On a hose-fed drone, the hose's weight hangs from an eye. Its slack tail is lashed to a separate anchor plate, and this part holds that plate by its upper end, ahead of the payload plate. Datum: the payload plate's front face, midway between its screws, at the lower screw row.

- Mounting: M3 threads at x = ±56, heights 0 and 13, with screws driven from the front.
- Anchor plate: upright, facing sideways, 45.5 mm to the right of the datum. Its three M3 screws come from the right, 15.4, 29.4 and 43.4 mm ahead of the face and 5 mm up. At that height its rear edge is 6.4 mm ahead of the face; from 9 mm below the datum down, it runs 33 mm back under the payload plate.
- Two hose ties need a hold about 84 mm ahead of the face, at 6 and 22 mm to the right.
- The slack tail weighs up to 0.5 kg, or 12 N in manoeuvres.
- Wet, outdoors. 100 a year.

The load is only 12 N, so shape matters more than strength. A U of 1.52 mm 5052-H32, cut and folded from one blank, puts a side wall where the anchor plate needs it and a front wall where the ties go.

The inside is 88 mm wide, and the front wall stands 85 mm ahead of the mounting face. At the back, both sides end in ears folded outward, so a driver reaches their screws from the front, past the walls. The ears are 26 mm high, enough for two screws each; the walls above them stop short of the payload plate. Ear holes are 3.8 mm for M3, which takes up the error of several folds.

Three clinch nuts in the right wall hold the anchor plate's screws. Two 7 mm holes in front take the ties. The walls are 68 mm high.

The part in OpenSCAD (millimetres):

```openscad
// Anchor housing, in the drone's axes: the datum is at (-40, -74.56, 187), ahead is -y and right is -x.

$fn = 96;
eps = 0.01;

SHEET = 1.52;
THICK_SHEET = 2.28;
CLEAR_M3 = 3.4;
CLINCH_HOLE_M3 = 4.2;

PLATE_Y = [-70, 22];
HOUSING_X = [-84, 4];
HOUSING_FRONT = -158;
HOUSING_Z = [180, 248];
HOUSING_BACK = PLATE_Y[0] - 2 * THICK_SHEET;
HOUSING_SCREWS = [for (x = [HOUSING_X[0] - 12, HOUSING_X[1] + 12], z = [187, 200]) [x, z]];
ANCHOR_SCREWS = [for (y = [-118, -104, -90]) [y, 192]];
HOSE_TIES = [[-62, 196], [-46, 210]];

high = HOUSING_Z[1] - HOUSING_Z[0];
wide = HOUSING_X[1] - HOUSING_X[0];
root = HOUSING_BACK - 2 * SHEET;  // where the ears' bends start
ear_high = 26;
ear_reach = 2 * SHEET + 15;       // from the side's inner face to the ear's end
over = 5;                         // how far the outlines run past the sheet

module rounded(size, r) {
    offset(r = r) offset(delta = -r) square(size);
}

// The space that the sheet is folded around, seen from above.
// Every bend has an inner radius of one thickness.
module inside() {
    offset(r = SHEET) offset(delta = -SHEET)
        offset(r = -2 * SHEET) offset(delta = 2 * SHEET) {
            translate([HOUSING_X[0], HOUSING_FRONT])
                square([wide, HOUSING_BACK - HOUSING_FRONT + over]);
            translate([HOUSING_X[0] - ear_reach - over, HOUSING_BACK])
                square([wide + 2 * (ear_reach + over), 4 * over]);
        }
}

module folded_sheet() {
    translate([0, 0, HOUSING_Z[0] - 1])
        linear_extrude(high + 2)
            difference() {
                offset(r = SHEET) inside();
                inside();
            }
}

// The sides' outline, in y and z
module side_outline() {
    translate([HOUSING_FRONT - 2 * over, HOUSING_Z[0]])
        rounded([root - 3 - HOUSING_FRONT + 2 * over, high], 2);
    translate([root - 10, HOUSING_Z[0]])
        square([HOUSING_BACK + 1 - root + 10, ear_high]);
}

// The front's and the ears' outline, in x and z
module front_outline() {
    translate([HOUSING_X[0] - 2 * SHEET, HOUSING_Z[0]])
        square([wide + 4 * SHEET, high]);
    translate([HOUSING_X[0] - ear_reach, HOUSING_Z[0]])
        rounded([wide + 2 * ear_reach, ear_high], 3);
}

// A hole ahead through one sheet, from its back face at y
module hole_ahead(x, y, z, d) {
    translate([x, y + eps, z])
        rotate([90, 0, 0])
            cylinder(d = d, h = SHEET + 2 * eps);
}

difference() {
    intersection() {
        folded_sheet();
        translate([HOUSING_X[0] - ear_reach - over, 0, 0])
            rotate([90, 0, 90])
                linear_extrude(wide + 2 * (ear_reach + over)) side_outline();
        translate([0, HOUSING_BACK + over, 0])
            rotate([90, 0, 0])
                linear_extrude(HOUSING_BACK - HOUSING_FRONT + 3 * over) front_outline();
    }

    for (p = HOUSING_SCREWS)
        hole_ahead(p[0], HOUSING_BACK, p[1], CLEAR_M3 + 0.4);

    for (p = ANCHOR_SCREWS)
        translate([HOUSING_X[0] - SHEET - eps, p[0], p[1]])
            rotate([0, 90, 0])
                cylinder(d = CLINCH_HOLE_M3, h = SHEET + 2 * eps);

    // for the hose's ties
    for (p = HOSE_TIES)
        hole_ahead(p[0], HOUSING_FRONT, p[1], 7);
}
```
